- Upright side wall of a countertop rice machine. It carries three gearmotors and thirteen gear axes.
- Places are (y to the rear, z above the counter) in mm.
- Seven flanged ball bearings, 22 mm outside: (−68.3, 264.5), (−89.8, 189.5), (−49.6, 201.4), (13, 278), (75, 278), (137, 278), (−156, 129).
- Six idler studs with 8.04 mm press ends: (−79, 227), (−11.9, 191.3), (40.3, 177.3), (44, 301.7), (106, 301.7), (162.5, 233.8).
- A second plate, 20 mm outboard, takes their far ends with 0.05 mm of room.
- Gearmotors with 30 mm pilots, 5 N m each: (89.5, 164.1), (183.2, 187.2). Belt motor with 18 mm pilot: (88.5, 77), adjustable by 2 mm each way.
- A cover from y −196 to 300 and z 22 to 500 shuts in its outer face, except for a slide support reaching forward to y −296.
- Cross members, electrics, the slide's rollers, the cutter's pivot and the hopper's lock are fitted where their drawings say.
- The thickness setting's 10 mm pin passes through at (−87, 305) and swings by up to 6.3 mm forward and down, and 5.4 mm back and up.
- Wiped wet; mass matters.
- 200 a year.

Thirteen axes have to match a second plate within 0.025 mm, half the room across a stud's end, and that decides how this plate is made. I laser-cut the outline and ordinary holes from 5 mm aluminium, then bore the bearing and stud seats in one set-up. Drilled one by one, they would stray by more than the room there is.

The bearing seats are 21.99 mm for a light press, and the stud seats 8.00 mm under the 8.04 mm ends. Five millimetres also gives an M4 thread seven turns, so brackets and electrics screw straight into the plate. The plate covers about 0.21 m² and weighs 2.8 kg; in steel it would be 8.2 kg.

The belt motor's pilot and screw holes are slots along the belt's line, 2 mm each way, so the motor itself tensions the belt. The outline keeps 4.5 mm inside the cover, with a tongue forward for the slide's support. The model leaves the edges sharp: both faces' edges must get a 0.3 mm chamfer for the hands that wipe them.

The model, in build123d:

```python
"""Right frame, drawn flat: x and y here are the brief's y and z. z = 0 is the inner face, and z runs outward."""

import math
from build123d import *

def polar(start, length, degrees):
    return start[0] + length * math.cos(math.radians(degrees)), start[1] + length * math.sin(math.radians(degrees))


def bearing_to(start, end):
    return math.degrees(math.atan2(end[1] - start[1], end[0] - start[0]))


CLEAR = {3: 3.4, 4: 4.5, 5: 5.5, 6: 6.6, 10: 11}  # clearance holes
PRESS = 0.02  # a reamed hole is so much under the pin that is pressed into it; half of it for a ball bearing
TOP, REAR, SKIRT = 500, 300, 22
PANEL_Y, NOSE_Y = -156, -196
CREASE_Z, KNEE_Z, NOSE_Z = 358, 166, 126
CROWN_R, CORNER_R, KNEE_R = 192, 24, 10
CROWN_Y = PANEL_Y + math.sqrt(CROWN_R**2 - (CREASE_Z - TOP + CROWN_R) ** 2)
RIGHT_LIP = 120
WALL, DRAFT = 2.5, 3
RIGHT_POSTS = [(-25, 440), (262, 440), (-110, 123)]  # their spigots sit in grommets
COVER_REAR_Z = (60, 395)
COVER_BOTTOM_Y = -120
PANEL_SCREWS = [(-128, 234), (-128, 286)]
KNOB_Z = 301
BAY, FRAME_T, FRAME_INSET = 133, 5, 4.5
OUTSIDE = BAY + FRAME_T
FRONT = -300
BASE_SCREWS = [(y, 40) for y in (-160, 50, 240)]
FLOOR_Z, BULKHEAD_Y, DECK_Z = 70, 56, 220
LEDGE_Y = -132
LEDGE_SCREWS = [(LEDGE_Y + dy, FLOOR_Z - 13) for dy in (-140, 0, 140)]
DECK_SCREWS = [(y, DECK_Z + 9) for y in (25, 135, 235)]
BACK_SCREWS = [(284, z) for z in (90, 190, 320, 425)]
BRIDGE_SCREWS = [(-128, 343), (-70, 343)]
SENSOR_Y = -60
MAGNET_Z = (279, 311)
REED_Y = -141
LID_SWITCH = (-80, 463)
MODULE = 1.5
DRIVE_TEETH = 24
IDLER_TEETH = 28
WHEEL_TEETH = 44
SLIDE_TEETH = 19
NEAR, FAR = MODULE * (DRIVE_TEETH + IDLER_TEETH) / 2, MODULE * (DRIVE_TEETH + WHEEL_TEETH) / 2
SEAT_D = 22
GEAR_POSTS = [(-125, 158), (-32, 160), (-25, 264), (106, 243)]
HUB = (-79, 227)
PINION, FRONT_ROLL, BACK_ROLL = polar(HUB, NEAR, 74), polar(HUB, NEAR, 254), polar(HUB, NEAR, 319)
BED_TOP = (-109.5, 202)
BED_SLOPE = 35
BED_SCREWS = [polar(polar(BED_TOP, s, 180 + BED_SLOPE), 12, 270 + BED_SLOPE) for s in (15, 32)]
SEAT_POSTS = [BED_SCREWS[1], (-22, 180)]
ROLLER_IDLER = polar(BACK_ROLL, NEAR, -15)
ROLLER_WHEEL = polar(ROLLER_IDLER, MODULE * (IDLER_TEETH + WHEEL_TEETH) / 2, -15)
ROLLER_MOTOR = polar(ROLLER_WHEEL, FAR, -15)
TIE = (-87, 305)
NUT_HALF = 13
NUT_TRAVEL = (-5.5, 5)
CLIP_Y = TIE[0] + NUT_HALF + NUT_TRAVEL[1]
BRACKET_Y = CLIP_Y + 0.8
BRACKET_SCREWS = [(BRACKET_Y + 15, KNOB_Z + dz) for dz in (-6, 6)]
CUTTER_PIVOT = (-27, 243)
PADDLE_Z, PADDLE_STEP = 278, 62
PADDLE_SHAFTS = [(13 + k * PADDLE_STEP, PADDLE_Z) for k in range(3)]
PADDLE_IDLERS = [(y + PADDLE_STEP / 2, z + math.sqrt(NEAR**2 - PADDLE_STEP**2 / 4)) for y, z in PADDLE_SHAFTS[:2]]
FEED_WHEEL = polar(PADDLE_SHAFTS[2], FAR, -60)
FEED_MOTOR, FEED_MOTOR_SPIN = polar(FEED_WHEEL, FAR, -66), -76  # turned so that its screws lie clear of the wheel
LOCK_SHAFT = (218, 244)
LOCK_LEAN = 14
LOCK_SWING = 22
LOCK_PEG_R = 215
LOCK_PEGS = [polar(LOCK_SHAFT, LOCK_PEG_R, 90 + LOCK_LEAN - turn) for turn in (0, LOCK_SWING)]
LOCK_STOP = polar(polar(LOCK_SHAFT, 60, 90 + LOCK_LEAN - LOCK_SWING), 12.7, LOCK_LEAN - LOCK_SWING)
TRAVEL = 200
RAIL_Z = 92
RAIL_H = 24
RAIL_Y = (-217, BULKHEAD_Y)
RAIL_PLAY = 0.6
TRACK_Z = RAIL_Z + RAIL_PLAY / 2 - 0.05  # the rail hangs on its rollers
GUIDE_SCREWS = [(-280, TRACK_Z), (-215, TRACK_Z)]
SLIDE_ROLLERS = [(y, TRACK_Z) for y in (-166, -60, 15)]
OUT_LEAD = 24
IN_LEAD = 20
SLIDE_SENSORS = [(RAIL_Y[1] - TRAVEL + OUT_LEAD, RAIL_Z), (RAIL_Y[1] - IN_LEAD, RAIL_Z)]
RACK_H = 12
RACK_Z = RAIL_Z + RAIL_H / 2
SLIDE_PINION = (-156, RACK_Z + RACK_H - MODULE + MODULE * SLIDE_TEETH / 2 + 0.25)
SHROUD_SCREWS = [(-180, 126), (-140, 149)]
RACK_COVER_Y, RACK_COVER_Z, RACK_COVER_SCREWS = (-272, -190), RACK_Z + RACK_H + 2.5, [(y, 125.5) for y in (-260, -202)]
DROP_KNOB = (105, 37)
DROP_RANGE = 6
DROP_PLATE_HALF = 11.5
HEAD_START = 31
DROP_SENSOR = (DROP_KNOB[1] + DROP_PLATE_HALF - DROP_RANGE - IN_LEAD - HEAD_START, 133)
BELT_CENTRES = 250
BELT_SLOPE, BELT_TAKE_UP = -12, 2
SLIDE_MOTOR = polar(SLIDE_PINION, BELT_CENTRES, BELT_SLOPE)
BOARD = (152, 395)
BOARD_SIZE = (170, 100)
BOARD_HOLE_INSET = 5
BOARD_HOLES = [(sx * (BOARD_SIZE[0] / 2 - BOARD_HOLE_INSET), sy * (BOARD_SIZE[1] / 2 - BOARD_HOLE_INSET)) for sx in (-1, 1) for sy in (-1, 1)]
CONTROLLER, CONTROLLER_EARS = (22, 385), 42
SUPPLY, SUPPLY_EARS = (228, 308), 37
CAPACITORS = [(238, z) for z in (128, 155, 182, 209)]
GROMMETS = [((146, 108), 20), ((218, 98), 20), ((SENSOR_Y, 389), 10), ((-125, 324), 10), ((270, LID_SWITCH[1]), 10), ((-115, 366), 10)]
COVER_SOCKET = (-20, 48)
COVER_SOCKET_EARS = 15
FRAME_EARTH = (257, 150)


def motor_screws(shaft, flange, spin):
    """The four screws of a gearhead whose middle lies toward spin from its shaft."""
    offset, circle = {70: (15, 82), 60: (10, 70)}[flange]
    return [polar(polar(shaft, offset, spin), circle / 2, spin + 45 + 90 * k) for k in range(4)]


def beside(centre, reach, degrees=0):
    return [polar(centre, s * reach, degrees) for s in (-1, 1)]


BEARING_SEATS = [PINION, FRONT_ROLL, BACK_ROLL, *PADDLE_SHAFTS, SLIDE_PINION]
IDLER_STUDS = [HUB, ROLLER_IDLER, *PADDLE_IDLERS, ROLLER_WHEEL, FEED_WHEEL]
BIG_MOTOR_SCREWS = motor_screws(ROLLER_MOTOR, 70, 0) + motor_screws(FEED_MOTOR, 70, FEED_MOTOR_SPIN)
BOARD_POSTS = [(BOARD[0] + u, BOARD[1] + v) for u, v in BOARD_HOLES]
DEVICE_SCREWS = [*beside(CONTROLLER, CONTROLLER_EARS, 90), *beside(SUPPLY, SUPPLY_EARS), *CAPACITORS]
COVER_SOCKET_SCREWS = beside(COVER_SOCKET, COVER_SOCKET_EARS, 90)
COVER_INSET = WALL + (OUTSIDE - RIGHT_LIP) * math.tan(math.radians(DRAFT))
COVER_BRACKETS, COVER_FOOT = [*(((REAR - COVER_INSET, z), 0) for z in COVER_REAR_Z), ((COVER_BOTTOM_Y, SKIRT + COVER_INSET), -90)], [(-14, -6), (-14, 6)]
COVER_BRACKET_SCREWS = [polar(polar(place, u, way), v, way + 90) for place, way in COVER_BRACKETS for u, v in COVER_FOOT]


def outline(*corners):
    """A polygon; a corner's third number rounds it."""
    with BuildSketch() as sketch:
        Polygon(*[c[:2] for c in corners], align=None)
        for c in corners:
            if len(c) > 2:
                fillet(sketch.vertices().sort_by_distance((*c[:2], 0))[0], c[2])
    return sketch.sketch


def circles(d, *points):
    """Holes in the sketch at hand."""
    with Locations(*points):
        Circle(d / 2, mode=Mode.SUBTRACT)


def slot(start, end, width, mode=Mode.SUBTRACT):
    with Locations(((start[0] + end[0]) / 2, (start[1] + end[1]) / 2)):
        SlotCenterToCenter(math.dist(start, end), width, rotation=bearing_to(start, end), mode=mode)


def cover_outline(inset=0):
    with BuildSketch() as sketch:
        with BuildLine():
            Polyline((CROWN_Y, TOP), (REAR, TOP), (REAR, SKIRT), (NOSE_Y, SKIRT), (NOSE_Y, NOSE_Z), (PANEL_Y, KNEE_Z), (PANEL_Y, CREASE_Z))
            RadiusArc((PANEL_Y, CREASE_Z), (CROWN_Y, TOP), CROWN_R)
        make_face()
        for corner in ((REAR, TOP), (REAR, SKIRT), (NOSE_Y, SKIRT), (NOSE_Y, NOSE_Z), (PANEL_Y, CREASE_Z), (PANEL_Y, KNEE_Z)):
            fillet(sketch.vertices().sort_by_distance((*corner, 0))[0], KNEE_R if corner[1] == KNEE_Z else CORNER_R)
        if inset:
            offset(amount=-inset)
    return sketch.sketch


def frame_blank():
    """The outline with its tongue, and the holes for cross members, slide rollers, cutter pivot and lock shaft."""
    nose = NOSE_Y + FRAME_INSET
    with BuildSketch() as sketch:
        add(cover_outline(FRAME_INSET))
        add(outline((nose + 20, SKIRT + FRAME_INSET), (nose + 20, NOSE_Z + 8), (FRONT + 4, RAIL_Z + 10, 8), (FRONT + 4, FLOOR_Z - 22, 5), (nose - 12, FLOOR_Z - 24), (nose + 8, SKIRT + FRAME_INSET)))
        circles(CLEAR[4], *BASE_SCREWS, *LEDGE_SCREWS, *DECK_SCREWS, *BACK_SCREWS, *BRIDGE_SCREWS, *GUIDE_SCREWS, *SEAT_POSTS)
        circles(6, *SLIDE_ROLLERS, CUTTER_PIVOT)
        circles(8, LOCK_SHAFT)
    return sketch.sketch


with BuildPart() as plate:
    with BuildSketch():
        add(frame_blank())
        add(outline((RACK_COVER_Y[0] - 12, RAIL_Z + 10), (RACK_COVER_Y[0] - 2, RACK_COVER_Z + 12, 5), (NOSE_Y + 16, RACK_COVER_Z + 12), (NOSE_Y + 16, RAIL_Z + 10)))
        circles(SEAT_D - PRESS / 2, *BEARING_SEATS)
        circles(8, *IDLER_STUDS, *SLIDE_SENSORS, DROP_SENSOR)
        circles(30.4, ROLLER_MOTOR, FEED_MOTOR)  # pilots of the gearheads
        for place, d in [(SLIDE_MOTOR, 18.4), *((p, CLEAR[4]) for p in motor_screws(SLIDE_MOTOR, 60, 0))]:  # the motor slides to tension its belt
            slot(*beside(place, BELT_TAKE_UP, BELT_SLOPE), d)
        circles(CLEAR[5], *BIG_MOTOR_SCREWS)
        circles(CLEAR[4], *SHROUD_SCREWS)
        circles(5 - PRESS, *LOCK_PEGS, LOCK_STOP)
        circles(4, *GEAR_POSTS, *PANEL_SCREWS, *BRACKET_SCREWS, *DEVICE_SCREWS, *COVER_BRACKET_SCREWS, *COVER_SOCKET_SCREWS, FRAME_EARTH)
        circles(3, *BOARD_POSTS, *RACK_COVER_SCREWS, *[(REED_Y, z) for z in MAGNET_Z])
        for place, d in GROMMETS:
            circles(d, place)
        circles(10, *RIGHT_POSTS)
        slot(polar(TIE, 7, 208), polar(TIE, 6, 25), 12)
    extrude(amount=FRAME_T)

result = plate.part
```
